A pool robot's carrying handle swings on two pivots, and each pivot can be shifted along a slot in the hull to set the handle straight or askew; this part is one pivot. From the slot's rear face, outwards positive, the slot is 9 mm deep, 16 mm high and 107 mm long; a 3 mm latch plate at −13.5 to −10.5 mm has notches 8.8 mm wide; the handle's arm has a bore of about 12.4 mm that starts 13 mm out, narrows to 12 mm and ends in a 7.3 mm hole, with a washer seat 34 mm out. The pivot must move 4.5 mm inwards and lean 13° when the handle stands askew, must not turn with its 4.2 × 38 mm screw, and carries 125 N upwards under pool water; 16,000 a year.

Three neighbours give three diameters on one axis. A 7.6 mm pin reaches through the latch plate's notch, a neck fills the slot, and a 12 mm stub carries the arm.

The neck is 17.4 mm across with two flats 15.4 mm apart. In the 16 mm slot they stop it turning but let it slide, lean and float inwards. Two ears behind the slot, 20.6 mm over their tips, keep it from being pulled out.

The end of the stub stands 0.2 mm proud of the arm's washer seat. The screw therefore clamps the stub, and the arm swings freely.

At the stub's root 125 N acts about 9 mm away: 1,100 N mm, or 7 MPa round the 4.6 mm bore. Glass-filled PP carries that, and the steel screw runs through as a core. The neck is hollowed round the pin and braced by four ribs, so the moulded walls there stay at 1.7 to 2.7 mm. The stub's wall is thicker, 3.7 mm, and sets the cooling time.

The part in build123d (millimetres):

```python
"""Handle slider. Z points outwards, and the slot's rear face lies at z = 183; X runs along the slot and Y is up."""

from math import radians, tan
from build123d import *

CUT = Mode.SUBTRACT
DRAFT = 1
FINE_DRAFT = 0.6
LARGE_PILOT = 3.4
LARGE_CLEAR = 4.6
SLOT_BACK = 183
LOCK_PIN_D = 7.6
LOCK_Y = 171
NECK_D, NECK_AF, NECK_BACK, NECK_END, EAR_H, EAR_W = 17.4, 15.4, 180.2, 195.8, 2.6, 7
STUB_D, STUB_NOSE_D, STUB_END, PILOT_END = 12, 7, 217.2, 194


def lean(height, angle=DRAFT):
    """How far a drafted wall runs in over a height."""
    return height * tan(radians(angle))


def post(places, d, z0, z1, draft=FINE_DRAFT, mode=Mode.ADD):
    """Round bosses, pins or holes, d across at z0 and narrowing toward z1."""
    tip = d / 2 - lean(abs(z1 - z0), draft)
    low, high = (d / 2, tip) if z1 > z0 else (tip, d / 2)
    with Locations(*[(x, y, (z0 + z1) / 2) for x, y in places]):
        Cone(low, high, abs(z1 - z0), mode=mode) if draft else Cylinder(d / 2, abs(z1 - z0), mode=mode)


def rib(places, width, length, z0, z1, draft=FINE_DRAFT, mode=Mode.ADD):
    """Ribs, pads or windows, width by length at z0 and narrowing toward z1."""
    less = 2 * lean(abs(z1 - z0), draft)
    for x, y in places:
        with BuildSketch(Plane((x, y, z0))) as root:
            Rectangle(width, length)
        with BuildSketch(Plane((x, y, z1))) as tip:
            Rectangle(width - less, length - less)
        loft([root.sketch, tip.sketch], ruled=True, mode=mode)


def turned(*points, mode=Mode.ADD):
    """A body of revolution about Z through points (radius, z)."""
    with BuildSketch(Plane.XZ) as section:
        with BuildLine():
            Polyline(*points, close=True)
        make_face()
    return revolve(section.sketch, Axis.Z, mode=mode)


pin, stub, pilot, clear, tip = LOCK_PIN_D / 2, STUB_D / 2, LARGE_PILOT / 2, LARGE_CLEAR / 2, LOCK_Y - 4
with BuildPart() as neck:
    post([(0, 0)], NECK_D, NECK_BACK, NECK_END)
    rib([(0, 0)], 2 * NECK_D, NECK_AF + 0.1, NECK_BACK, NECK_END, FINE_DRAFT, Mode.INTERSECT)
    rib([(0, 0)], EAR_W, NECK_AF + 2 * EAR_H, NECK_BACK, SLOT_BACK - 0.2, 0)  # two ears behind the slot
    post([(0, 0)], NECK_AF - 3.4, NECK_BACK, NECK_END - 2.5, FINE_DRAFT, CUT)
with BuildPart() as slider:  # the screw runs through the stub and the neck as a steel core
    add(neck.part)
    turned((0, tip), (pin - 0.6, tip), (pin - 0.1, tip + 0.5), (pin + 0.2, NECK_END), (stub + 0.9, NECK_END), (stub + 0.3, NECK_END + 0.3), (stub, NECK_END + 1),
           (stub - 0.2, STUB_END - 3.5), (stub - 0.6, STUB_END - 3), (STUB_NOSE_D / 2, STUB_END - 3), (STUB_NOSE_D / 2, STUB_END), (0, STUB_END))
    for size in ((2, NECK_AF - 2), (NECK_AF - 2, 2)):  # four ribs brace the pin
        rib([(0, 0)], *size, NECK_END - 2, NECK_BACK)
    turned((0, tip), (pilot + 0.2, tip), (pilot - 0.1, PILOT_END), (clear - 0.15, PILOT_END), (clear + 0.1, STUB_END), (0, STUB_END), mode=CUT)

result = slider.part
```
